A walking-assist robot has a bent handrail of 22 mm steel tube. This piece carries the rail from two upright posts. Datum: top deck's upper face, middle line, level with the posts; y ahead, z up.

- Posts: 22 mm steel tube, meeting this piece from below at (±144, 0, 101).
- Rail: its centre line passes (±204.5, -107, 144). There it runs inward, slightly back and up, along (∓0.93, -0.13, 0.34), four fifths of the way round an 85 degree bend of 33 mm radius.
- Load: 300 N down on one handle's end, at (±267, -237, 64).
- A 40 mm neck tube stands upright at (0, 117). Covers below rise to z = 61 at most.
- Hands reach it, so no edges or clamps.
- Five a year.

Two rail points and two posts can be joined by one tube in one plane, so I bend one: 22 mm mild steel like its neighbours, to be welded to them.

It leaves each rail corner straight for about 87 mm and then runs round a single 184 mm radius. One radius means one bending tool. The curve passes over both posts and crosses the middle at y = 65, z = 75. Its front face clears the neck tube by about 21 mm, and its underside stays 3 mm above the covers' highest level.

The worst moment is at a post. If one side took everything, the lever is 267 mm, and 300 x 267 / 874 = 92 MPa with a 4 mm wall. S235 yields at 235 MPa, which leaves margin for the welds.

Both ends are coped at 22.5 mm, to sit round the 22 mm rail and be welded all round. But the rail is bent there: a straight cope would touch it on one side and gape by up to 1.7 mm on the other. So the cope follows the bend, 0.25 mm clear of the rail. Each end is first cut straight, with the cut's axis 2 mm beyond the rail's, and then filed to the bent rail, to a gap of 0.5 mm at most.

The welds also seal the tube, and without a vent the heated air would blow through the last of the bead. So it has a 5 mm hole, drilled and deburred before welding, in its underside at the middle, its lowest point.

The model, in CadQuery:

```python
"""Rail bow. The origin is on the floor; the brief's datum lies at (0, -66.8, 803)."""

import math
import cadquery as cq

RAIL_D = 22
BOW_WALL = 4
LOOP_Y, LOOP_Z, LOOP_TILT = -140, 933, 24  # the loop's plane rises toward the user
HANDLE_END = (267, -304, 867)
HANDLE_KNEE, HANDLE_KNEE_R = (252, -241, 877), 60
RAIL_CORNER, RAIL_CORNER_R = (223, -165), 33
RAIL_APEX, RAIL_APEX_R = -254, 370
BOW_LANDS, BOW_APEX, BOW_R = 0.8, (0, 220, 789), 184  # how far round the rail's corner it starts; its own corner and radius
COPE_D, COPE_SHORT = 22.5, 2
BOW_VENT = 5


def in_loop(x, y):
    return cq.Vector(x, y, LOOP_Z + (LOOP_Y - y) * math.tan(math.radians(LOOP_TILT)))


def mirrored(point):
    return cq.Vector(-point.x, point.y, point.z)


def rail_nodes():
    """Corners of the rail's centre line, and the radius at each."""
    half, radii = [cq.Vector(HANDLE_END), cq.Vector(HANDLE_KNEE), in_loop(*RAIL_CORNER)], [HANDLE_KNEE_R, RAIL_CORNER_R]
    return half + [in_loop(0, RAIL_APEX)] + [mirrored(p) for p in half[::-1]], radii + [RAIL_APEX_R] + radii[::-1]


def bow_landing():
    """Where the bow's centre line meets the rail's right corner."""
    return bent_line(*rail_nodes())[3].positionAt(BOW_LANDS)


def bow_nodes():
    landing, apex = bow_landing(), cq.Vector(BOW_APEX)
    end = landing + (apex - landing).normalized() * COPE_SHORT
    return [end, apex, mirrored(end)], (BOW_R,)


def bent_line(nodes, radii):
    """Straights and arcs through the corners."""
    edges, start = [], nodes[0]
    for before, corner, after, radius in zip(nodes, nodes[1:], nodes[2:], radii):
        come, leave = (corner - before).normalized(), (after - corner).normalized()
        reach = radius * math.tan(come.getAngle(leave) / 2)
        bend_start, bend_end = corner - come * reach, corner + leave * reach
        edges += [cq.Edge.makeLine(start, bend_start), cq.Edge.makeTangentArc(bend_start, come, bend_end)]
        start = bend_end
    return edges + [cq.Edge.makeLine(start, nodes[-1])]


def bent_tube(nodes, radii, wall):
    path = cq.Wire.assembleEdges(bent_line(nodes, radii))
    return (
        cq.Workplane(cq.Plane(origin=nodes[0], normal=nodes[1] - nodes[0]))
        .circle(RAIL_D / 2)
        .circle(RAIL_D / 2 - wall)
        .sweep(path)
    )


def rail_room():
    """The bent rail as a solid, with the cope's play round it."""
    nodes, radii = rail_nodes()
    path = cq.Wire.assembleEdges(bent_line(nodes, radii))
    return (
        cq.Workplane(cq.Plane(origin=nodes[0], normal=nodes[1] - nodes[0]))
        .circle(COPE_D / 2)
        .sweep(path)
    )


bow = bent_tube(*bow_nodes(), BOW_WALL)
bow = bow.cut(rail_room())  # coped to the rail: cut straight, then filed to its bend

vent_top = bent_line(*bow_nodes())[1].positionAt(0.5)
vent = cq.Workplane("XY", origin=vent_top.toTuple()).circle(BOW_VENT / 2).extrude(-RAIL_D)
bow = bow.cut(vent)  # lets the heated air out during welding

result = bow
```
